Design the rotor of a benchtop vacuum concentrator. It spins at least 110 open microtubes at 1,725 rpm, with 200 g or more in each, and none may spill its 1 ml. Tubes: body 10.8 mm, bore 9 mm, rim 13 mm, up to 40 mm long with rounded or conical feet, about 1.8 ml to the brim.

Datum is the centre of a 4 × 24 mm cross pin in the upright shaft, which carries and drives the rotor. The shaft is 15.9 mm thick up to 25 mm above it, then 15.5 mm to its top at 50 mm. A slinger 44 mm across ends 7 mm below. The chamber has a radius of 152.5 mm, its floor 48 mm below and its glass lid 89 mm above.

Users lift the rotor out bare-handed, stand it loaded on a bench and drop it back at any angle. Dilute acids, ammonia, spills, 100 °C. 1,000 a year.

A spinning liquid stands almost upright, so the tubes lean 35°, feet outward. Each then loses only a wedge 9/tan 35° = 12.9 mm long and keeps over 1.3 ml.

Rings at 75, 90, 105 and 120 mm hold 24, 30, 36 and 42 tubes, 132 in all. The inner ring gets 0.075 × 181²/9.81 = 250 g; the outer feet sweep 147 mm and clear the wall by 5 mm. The 11 mm holes let the tubes hang by their rims.

A356 aluminium, gravity die cast, keeps it light enough to lift by hand; it is machined, balanced and PTFE-coated. At the rim a plain ring would see 2,680 × 24.5² = 1.6 MPa, so a 10 mm dish is ample even with holes.

Three slots under the hub have lead-ins that merge out to radius 12.4 mm, beyond the pin's 12 mm, so the pin always finds one. A 25 mm waist gives fingers a grip. After a run at 100 °C it would burn them, as the coat is too thin to insulate: the rotor must cool below 45 °C before anyone lifts it bare-handed. The lid's designer is asked for a label that says so, 100 × 30 mm with the hot-surface sign ISO 7010 W017, on top of the lid's frame in front of the glass, where users see it as they reach to open the lid. A skirt holds the tubes' feet about 1 mm off the bench, and four holes drain spills.

The part in FreeCAD (millimetres):

```python
"""Rotor, upright on the z axis; the centre of the cross pin, the brief's datum, is at z = 168."""

from math import cos, radians, sin, tan

import FreeCAD as App
import Part
from FreeCAD import Vector

CLEAR_M6 = 6.6
SHAFT_D = 16
SHAFT_TOP = 218
PIN_Z = 168
PIN_D = 4
RINGS, TUBE_ANGLE, TUBE_HOLE, TUBE_LEAD = {75: 24, 90: 30, 105: 36, 120: 42}, 35, 11, 0.5  # radius: places for 1.5 and 2 ml microtubes
WEB_Z, DISH_R, DISH_T, ROTOR_FOOT, ROTOR_HUB_R, PIN_SLOT = 180, (65, 130), 10, 163, (15, 17, 18), 4.4
PIN_SLOTS, SLOT_LEAD = 3, 4  # their lead-ins meet in ridges, so the pin finds a slot at any angle
ROTOR_SKIRT, ROTOR_SKIRT_Z = (47, 53), 152  # the loaded rotor stands on it, clear of its tubes
GRIP_R, GRIP_Z, GRIP_COVE = 12.5, (200, 206), 6  # a waist for the fingers
DRAIN_CIRCLE, DRAINS = 60, 4

AXIS = Vector(0, 0, 1)


def polygon(points):
    return Part.Face(Part.makePolygon(points + points[:1]))


def rounded_polygon(corners):
    """A face in the XZ plane, from corners (x, z, fillet radius)."""
    points = [Vector(x, 0, z) for x, z, r in corners]
    runs = []
    for i, (x, z, r) in enumerate(corners):
        p = points[i]
        if r == 0:
            runs.append([p])
            continue
        a = (points[i - 1] - p).normalize()
        b = (points[(i + 1) % len(points)] - p).normalize()
        half = a.getAngle(b) / 2
        middle = p + (a + b).normalize() * (r / sin(half) - r)
        runs.append([p + a * (r / tan(half)), middle, p + b * (r / tan(half))])
    edges = []
    for before, run in zip(runs[-1:] + runs, runs):
        edges.append(Part.LineSegment(before[-1], run[0]).toShape())
        if len(run) == 3:
            edges.append(Part.Arc(*run).toShape())
    return Part.Face(Part.Wire(edges))


def seat_z(r):
    return WEB_Z + (r - DISH_R[0]) * tan(radians(TUBE_ANGLE))


def tube_place(r, angle):
    """The mouth of a hole of the rotor: z points out of it."""
    turn = App.Placement(Vector(0, 0, 0), App.Rotation(AXIS, angle))
    return turn * App.Placement(Vector(r, 0, seat_z(r)), App.Rotation(Vector(0, 1, 0), -TUBE_ANGLE))


TUBE_PLACES = [tube_place(r, 360 * k / n) for r, n in RINGS.items() for k in range(n)]


def rotor_body(stock=0):
    """The rotor as cast, with stock on the ends of its hub."""
    out, down = DISH_T * sin(radians(TUBE_ANGLE)), DISH_T * cos(radians(TUBE_ANGLE))
    lip, (knob, root, boss) = seat_z(DISH_R[1]), ROTOR_HUB_R
    skirt = [
        (ROTOR_SKIRT[0], WEB_Z - down, 3),
        (ROTOR_SKIRT[0] + 0.8, ROTOR_SKIRT_Z, 1.5),
        (ROTOR_SKIRT[1] - 0.8, ROTOR_SKIRT_Z, 1.5),
        (ROTOR_SKIRT[1], WEB_Z - down, 3),
    ]
    section = rounded_polygon([
        (0, ROTOR_FOOT - stock, 0),
        (boss - 0.5, ROTOR_FOOT - stock, 0),
        (boss, WEB_Z - down, 3),
        *skirt,
        (DISH_R[0] + out, WEB_Z - down, 3),
        (DISH_R[1] + out, lip - down, 2),
        (DISH_R[1], lip, 2),
        (DISH_R[0], WEB_Z, 3),
        (root, WEB_Z, 3),
        (knob, SHAFT_TOP + stock, 0),
        (0, SHAFT_TOP + stock, 0),
    ])
    return section.revolve(Vector(0, 0, 0), AXIS, 360)


rotor = rotor_body()
rotor = rotor.cut(Part.makeCylinder(SHAFT_D / 2, 100, Vector(0, 0, ROTOR_SKIRT_Z)))

x, (low, high) = GRIP_R + GRIP_COVE, GRIP_Z
inner, outer = x - GRIP_COVE, x + GRIP_COVE
grip = Part.Wire([
    Part.Arc(Vector(inner, 0, low), Vector(x, 0, low - GRIP_COVE), Vector(outer, 0, low)).toShape(),
    Part.LineSegment(Vector(outer, 0, low), Vector(outer, 0, high)).toShape(),
    Part.Arc(Vector(outer, 0, high), Vector(x, 0, high + GRIP_COVE), Vector(inner, 0, high)).toShape(),
    Part.LineSegment(Vector(inner, 0, high), Vector(inner, 0, low)).toShape(),
])
rotor = rotor.cut(Part.Face(grip).revolve(Vector(0, 0, 0), AXIS, 360))

flank = [(PIN_SLOT / 2 + SLOT_LEAD, ROTOR_FOOT), (PIN_SLOT / 2, ROTOR_FOOT + SLOT_LEAD), (PIN_SLOT / 2, PIN_Z + PIN_D / 2)]
outline = flank + [(-y, z) for y, z in flank[::-1]]
slot = polygon([Vector(-22, y, z) for y, z in outline]).extrude(Vector(44, 0, 0))
for k in range(PIN_SLOTS):  # slots for the drive pin
    rotor = rotor.cut(slot.rotated(Vector(0, 0, 0), AXIS, 180 * k / PIN_SLOTS))

drain = Part.makeCylinder(CLEAR_M6 / 2, 100, Vector(DRAIN_CIRCLE, 0, ROTOR_SKIRT_Z))
for k in range(DRAINS):  # spills run out of the dish
    rotor = rotor.cut(drain.rotated(Vector(0, 0, 0), AXIS, 45 + 360 * k / DRAINS))

# holes for 1.5 and 2 ml microtubes, which hang by their rims
depth = DISH_T + 1
tube = polygon([
    Vector(0, 0, -depth),
    Vector(TUBE_HOLE / 2, 0, -depth),
    Vector(TUBE_HOLE / 2, 0, -TUBE_LEAD),
    Vector(TUBE_HOLE / 2 + TUBE_LEAD, 0, 0),
    Vector(TUBE_HOLE / 2 + TUBE_LEAD, 0, depth),
    Vector(0, 0, depth),
]).revolve(Vector(0, 0, 0), AXIS, 360)
rotor = rotor.cut([tube.transformed(place.toMatrix()) for place in TUBE_PLACES])

result = rotor
Part.show(result)
```
